Design the main shaft of a small steam engine model. Distances run from the outer face of the crank; angles are seen from the opposite, free end, counter-clockwise from the flywheel's screw.

- Crank: 10 mm bore, 8 mm thick, with a 3 mm cross hole at mid-thickness, square to the throw. The throw points to 74°.
- Split brass bearings, 11 mm bore: 8.1 to 20.1 mm and 69.4 to 81.4 mm.
- Eccentric, flywheel and pulley have 11 mm bores and M4 radial screws at 25.2, 64.9 and 109.4 mm. The eccentric's screw must sit at 47.4°, which sets the steam timing; the pulley's is at 0°. The pulley ends at 113.4 mm.
- Load: 101 N across the crankpin, 4.6 mm outside the datum face; 2.6 N·m peak torque; a 1 kg flywheel.
- Up to 200 rpm, oiled by hand, indoors.
- 100 a year.

Three hubs and two bearings share one bore size, so the shaft is a single ground diameter with one step for the crank. I turn it from free-cutting steel and grind it between centres to 10.94 mm, which gives the 11 mm bearings 0.06 mm of clearance. It is 118.4 mm long.

The crank's seat is 9.97 mm across and 8 mm long, for retaining compound, with a 3 mm cross hole for a pin. At that hole, 101 N × 8.6 mm gives about 18 MPa of bending; at the seat's inner end, 2.6 N·m gives 13 MPa of torsion.

Each M4 screw lands on a flat 8 mm long and 4.9 mm from the axis, so torque does not depend on friction alone. The eccentric's flat is indexed 47.4° from the other two, so its angle needs no setting at assembly; the slide valve must still be centred on its rod. The cross pin would also go in with the crank half a turn out, so check that the throw lies 26.6° from the eccentric's screw, not opposite it.

Both centre holes are 60° cones with pilots, to suit the grinding centres; in a 90° cone without a pilot, a 60° centre would bear only on its point. The hole at the free end is 4 mm across with a 2 mm pilot. The one at the crank end is 3 mm across with a 1.25 mm pilot, and its cone stops 1 mm short of the cross hole. The pilot runs into the cross hole, which is therefore drilled after grinding.

The model, in OpenSCAD:

```openscad
// Crankshaft.

$fn = 96;

FLOAT = 0.1;
WIDE_PLAY = 0.06;
BOND = 0.03;
GASKET = 0.43;
EDGE = 0.4;
CENTRE_D = 4;  // centre holes
FLAT = 0.6;  // depth of the flats under set screws
PLINTH_T = 24;
PAD_H = 76;
SHAFT_D = 11;
BEARING_T = 10;
BOSS_T = 2;
MAIN_H = 18;
ARM = 88;
BIG_END_T = 9;
CRANK_ANGLE = -33;
CRANK_T = 8;
CRANK_SEAT = 10;
CROSS_PIN_D = 3;
CRANK_CENTRE_D = 3;
PILOT_D = 2;  // pilots of the centre holes
CRANK_PILOT_D = 1.25;
SHAFT_END_Y = -123;
FLAT_L = 8;
SCREW_ANGLE = -107;
WHEEL_Y = -54;
WHEEL_SCREW = 15.5;
PULLEY_Y = -92;
PULLEY_SCREW = 22;
CYLINDER_X = 86;
PORT_X = 22.5;
CHEST_T = 12;
LEVER_L = 15;
ROCK_H = 16;
ADVANCE = 30;
SHEAVE_SCREW = 5;

function polar(length, angle, start = [0, 0]) = start + length * [cos(angle), sin(angle)];

function heading(a, b) = atan2(b[1] - a[1], b[0] - a[0]);

PAD_Z = PLINTH_T + PAD_H;
CHEST_X = CYLINDER_X + PORT_X + GASKET;
VALVE_X = CHEST_X + CHEST_T / 2;
SHAFT = [-ARM, PAD_Z + MAIN_H];
ROCK = [VALVE_X + LEVER_L, PAD_Z + ROCK_H];
SHEAVE_ANGLE = CRANK_ANGLE - ADVANCE + heading(SHAFT, polar(LEVER_L, 90, ROCK));  // the engine runs clockwise
CRANK_Y = -BIG_END_T / 2 - FLOAT;
MAIN_Y = CRANK_Y - CRANK_T - FLOAT - BOSS_T - BEARING_T / 2;
SHEAVE_Y = MAIN_Y - BEARING_T / 2 - FLOAT;
JOURNAL_D = SHAFT_D - WIDE_PLAY;
SHAFT_L = CRANK_Y - SHAFT_END_Y;
SHAFT_FLATS = [CRANK_Y - WHEEL_Y + WHEEL_SCREW, CRANK_Y - PULLEY_Y + PULLEY_SCREW];
SHEAVE_FLAT = CRANK_Y - SHEAVE_Y + SHEAVE_SCREW;
SHEAVE_FLAT_ANGLE = SHEAVE_ANGLE - SCREW_ANGLE;

// A solid round Z, from its outline of [diameter, z].
module turned(outline) {
    rotate_extrude()
        polygon([for (p = outline) [p[0] / 2, p[1]]]);
}

// The outline of a 60° centre hole as [diameter, depth], from the pilot's floor out to the end face.
function centre_hole(d, pilot) =
    let (cone = (d - pilot) * cos(30), floor_z = cone + 1.25 * pilot)
    [[0, floor_z], [pilot, floor_z], [pilot, cone], [d, 0]];

function reversed(list) = [for (i = [len(list) - 1 : -1 : 0]) list[i]];

module flats(d, places, length, angle, depth = FLAT) {
    rotate([0, 0, angle])
        for (z = places)
            translate([d / 2 - depth, -d / 2, z - length / 2])
                cube([d, d, length]);
}

module cross_pin() {
    rotate([0, 0, CRANK_ANGLE - SCREW_ANGLE])
        translate([0, 0, CRANK_T / 2])
            rotate([90, 0, 0])
                cylinder(h = 2 * SHAFT_D, d = CROSS_PIN_D, center = true);
}

module shaft() {
    d = JOURNAL_D;
    seat = CRANK_SEAT - BOND;
    difference() {
        turned(concat(
            centre_hole(CRANK_CENTRE_D, CRANK_PILOT_D),
            [
                [seat - 2 * EDGE, 0],
                [seat, EDGE],
                [seat, CRANK_T],
                [d, CRANK_T],
                [d, SHAFT_L - EDGE],
                [d - 2 * EDGE, SHAFT_L],
            ],
            [for (p = reversed(centre_hole(CENTRE_D, PILOT_D))) [p[0], SHAFT_L - p[1]]]
        ));
        // Drilled after grinding, since the crank-end pilot runs into it
        cross_pin();
        flats(SHAFT_D, SHAFT_FLATS, FLAT_L, 0);
        flats(SHAFT_D, [SHEAVE_FLAT], FLAT_L, SHEAVE_FLAT_ANGLE);  // drives the sheave and sets its advance
    }
}

shaft();
```
